- One sheet of the inner stator core of a 12-tooth, 10-pole servo motor; 6.45 million a year, for stacks 45 mm high.
- All sizes are from the motor axis.
- Inside turns a rotor 33.7 across, with at least 0.4 mm of gap. Its field averages about 0.75 T under a tooth.
- Outside, a yoke ring is shrunk on. It has twelve flats at 25.5 radius, each with a central notch 2.6 wide narrowing to 1.6 at 26.1.
- Wound bobbins slide onto the teeth from outside before the yoke goes on, and need a stop near the bore.
- Field frequency up to 500 Hz; core at about 100 °C; peak torque 4.8 N m.

At 500 Hz eddy losses call for thin sheet, so I take 0.35 mm M270-35A. Millions a year justify a progressive die, and one strip can give both sheets, with the star cut out of the yoke's hole. A blank takes the die's size and its hole the punch's, so a die clearance of 0.02 mm a side, 6% of the sheet, leaves the tooth ends larger than the hole by what the shrink fit needs.

All twelve teeth stay joined at the bore, which keeps it round at 34.5 mm. The joining bridges are 0.35 mm at their thinnest, as narrow as the sheet is thick: they saturate early, but at about 2 T the two beside a tooth still leak up to 2 × 0.35 × 2 = 1.4 T mm, a fifth of the 0.75 × 9.0 = 6.8 T mm that it gathers. That is the price of a joined star.

A tooth gathers 9.0 mm of bore. At 0.75 T, with no leakage taken off, a width of 4.2 mm brings it to 1.6 T, which this steel carries. The sides are parallel, so a bobbin slides straight down to a shoe that stands out 0.5 mm each side.

Each tooth ends in a tapered tongue that centres itself in its notch. The tooth reaches 0.02 mm past the yoke's flat, so the shrunk yoke bears on every tooth. Peak torque puts a mean of only about 16 N on each tongue of the whole stack.

The model, in CadQuery:

```python
"""Tooth lamination."""

import math

import cadquery as cq

TEETH = 12
SHEET = 0.35
STATOR_BORE = 34.5
TOOTH_W = 4.2
SHOE = 18.05
BRIDGE = STATOR_BORE / 2 + SHEET
BRIDGE_W = 3.2
TOOTH_END = 25.5
TONGUE_ROOT, TONGUE_TIP, TONGUE_H, TOOTH_GRIP = 2.6, 1.6, 0.6, 0.02


def turned(x, y, angle):
    """A point turned about the origin by an angle in degrees."""
    a = math.radians(angle)
    return (x * math.cos(a) - y * math.sin(a), x * math.sin(a) + y * math.cos(a))


def each_tooth(half):
    """An outline from the points of half a tooth pitch."""
    pitch = [(x, -y) for x, y in half[::-1]] + half
    return [turned(x, y, 360 * k / TEETH) for k in range(TEETH) for x, y in pitch]


NOTCH = [(TOOTH_END + TONGUE_H, TONGUE_TIP / 2), (TOOTH_END, TONGUE_ROOT / 2)]
BRIDGE_CORNER = turned(BRIDGE, -BRIDGE_W / 2, 180 / TEETH)


def star_outline(grip):
    """Each tooth ends in a tapered tongue, which finds its notch in the yoke."""
    return each_tooth([*[(x + grip, y) for x, y in NOTCH], (TOOTH_END + grip, TOOTH_W / 2), (SHOE, TOOTH_W / 2), (SHOE, BRIDGE_CORNER[1] - 0.4), BRIDGE_CORNER])


result = (
    cq.Workplane("XY")
    .circle(STATOR_BORE / 2)
    .polyline(star_outline(TOOTH_GRIP))
    .close()
    .extrude(SHEET)
)
```
